- Lower half of a weatherproof medicine box that a drone carries and people handle.
- Datum: the middle of the floor's underside; x right as seen from the front, y to the rear.
- Inside: a foam liner, 176 x 236 mm, standing on the floor.
- Above: the lid's gasket, a ring 273 x 323 mm outside, 4 mm wide, corner radius 23 mm, pressing down at 97 mm.
- Below: two runners, M3 screws at x = ±107, y = 0 and ±115. Guides stand beside the box at x = ±128, up to 11 mm high.
- Left wall: hinges at y = ±95. Right wall: latches at y = -50 and 95. Each takes 2.9 mm screws 9 mm either side, at 62 mm height for hinges and 54 mm for latches, and one below at 20 mm.
- Right wall: a hasp at y = -110, with screws 5.5 mm either side at 61 mm.
- Hard landing: 50 N through the runners.
- Rain and sun; 60 a year.

At 60 a year an injection mould makes no sense for a box this size. I vacuum form it from ASA sheet, which stands sunlight, and trim and drill it on the router. The wall is 1 mm on average: drawn 97 mm deep, the sheet stretches to about twice its area, so it must start 2 mm thick.

Forming sets the shape. The walls lean out by 3 degrees so that the tub leaves its tool. The upright corners have a 28 mm radius and the floor's edge 13 mm, because sheet thins in tight corners. The floor measures 250 x 300 mm, which keeps the walls over 2 mm from the guides and leaves an air gap round the liner.

At the top the sheet turns outward into a flat rim of 276 x 326 mm. It gives the gasket its seat, with 1.5 mm to spare all round, and stiffens the open edge.

Fourteen 3.2 mm holes in the walls and six 3.4 mm holes in the floor match the fittings. The runner screws lie where the floor is still flat, inside the edge radius.

The part in CadQuery (millimetres):

```python
"""Tub. Heights count from the ground under the standing drone: the floor's underside lies at z = 40.82."""

import math
import cadquery as cq

M3_CLEAR = 3.4
TAPPING_CLEAR = 3.2
CAP_OUT = 32
SKID_Z = CAP_OUT / 2
BAR_T = 1.6
BAR_LUG = (33, -7, 4)
BAR_Z = SKID_Z + BAR_LUG[2]
RUBBER_MOUNT = (12, 12)
BOX_WALL = 1
BOX_DRAFT = 3
TIE_BAR_T = 1.9
GUIDE_Z = BAR_Z + BAR_T + RUBBER_MOUNT[1] + TIE_BAR_T
GUIDE_H = 10
GROOVE_W = 2.4
RUNNER_T = 1.52
RUNNER_X = 107
RUNNER_HOLES = (-115, 0, 115)
RUNNER_Z = GUIDE_Z + (GUIDE_H - GROOVE_W) / 2
TUB_Z, TUB_FLOOR, TUB_CORNER, TUB_EDGE, TUB_RIM = RUNNER_Z + RUNNER_T, (250, 300), 28, 13, (276, 326, 25)
SHOULDER_Z = 143
GASKET_FITTED = 4.2
TUB_TOP = SHOULDER_Z - BOX_WALL - GASKET_FITTED
HINGE_Y = (-95, 95)
HINGE_AXIS = (151.5, 116)
LATCH_Y = (-50, 95)
LATCH_AXIS = (141.5, 108)
FOOT_SCREWS = 9
FOOT_SCREW_Z = -13
LEAF_SCREWS = 5.5
STAY_SCREW_Z = 61
HASP_Y = -110
HASP_SHELF = (114.5, 119.5)
SLOPE = math.tan(math.radians(BOX_DRAFT))


def plan(w, l, r):
    return cq.Sketch().rect(w, l).vertices().fillet(r)


def tub_wall(z, y=0):
    """On the tub's outer face: x out of it, z up along it."""
    return cq.Location((TUB_FLOOR[0] / 2 + (z - TUB_Z) * SLOPE, y, z), (0, 1, 0), BOX_DRAFT)


def screw_at(foot, y=0, z=0):
    """On the wall's inside, z pointing into the tub."""
    return foot * cq.Location((-BOX_WALL, y, z), (0, 1, 0), -90)


LEFT = cq.Location((0, 0, 0), (0, 0, 1), 180)
HINGE_FEET = [LEFT * tub_wall(HINGE_AXIS[1], y) for y in HINGE_Y]
LATCH_FEET = [tub_wall(LATCH_AXIS[1], y) for y in LATCH_Y]
HASP_FOOT = tub_wall(HASP_SHELF[0], HASP_Y)
TUB_SCREWS = [screw_at(foot, s * FOOT_SCREWS, FOOT_SCREW_Z) for foot in HINGE_FEET + LATCH_FEET for s in (-1, 1)]
TUB_SCREWS += [screw_at(HASP_FOOT, s * LEAF_SCREWS, FOOT_SCREW_Z) for s in (-1, 1)]
TUB_SCREWS += [screw_at(LEFT * tub_wall(STAY_SCREW_Z, y)) for y in HINGE_Y]
TUB_SCREWS += [screw_at(tub_wall(STAY_SCREW_Z, y)) for y in LATCH_Y]
RUNNER_SCREWS = [(s * RUNNER_X, y) for s in (1, -1) for y in RUNNER_HOLES]


def tub_body(wall=0, above=0):
    sections = []
    for z in (TUB_Z + wall, TUB_TOP + above):
        w, l = [s + 2 * (z - TUB_Z) * SLOPE - 2 * wall for s in TUB_FLOOR]
        sections.append(plan(w, l, TUB_CORNER - wall).moved(cq.Location((0, 0, z))))
    body = cq.Workplane("XY").placeSketch(*sections).loft(ruled=True)
    return body.faces("<Z").edges().fillet(TUB_EDGE - wall)


rim = cq.Workplane("XY", origin=(0, 0, TUB_TOP)).placeSketch(plan(*TUB_RIM)).extrude(-BOX_WALL)
tub = tub_body().union(rim)
under_rim = tub.faces("|Z").faces(">Z[1]").val()
tub = tub.newObject(under_rim.innerWires()[0].Edges()).fillet(BOX_WALL)

tub = tub.cut(tub_body(BOX_WALL, 1))
mouth = tub.faces(">Z").val().innerWires()[0]
tub = tub.newObject(mouth.Edges()).fillet(2 * BOX_WALL)

for screw in TUB_SCREWS:
    hole = cq.Workplane(cq.Plane(screw)).workplane(offset=1).circle(TAPPING_CLEAR / 2).extrude(-(BOX_WALL + 2))
    tub = tub.cut(hole)

runner_holes = (
    cq.Workplane("XY", origin=(0, 0, TUB_Z))
    .pushPoints(RUNNER_SCREWS)
    .circle(M3_CLEAR / 2)
    .extrude(BOX_WALL)
)
tub = tub.cut(runner_holes)

result = tub
```
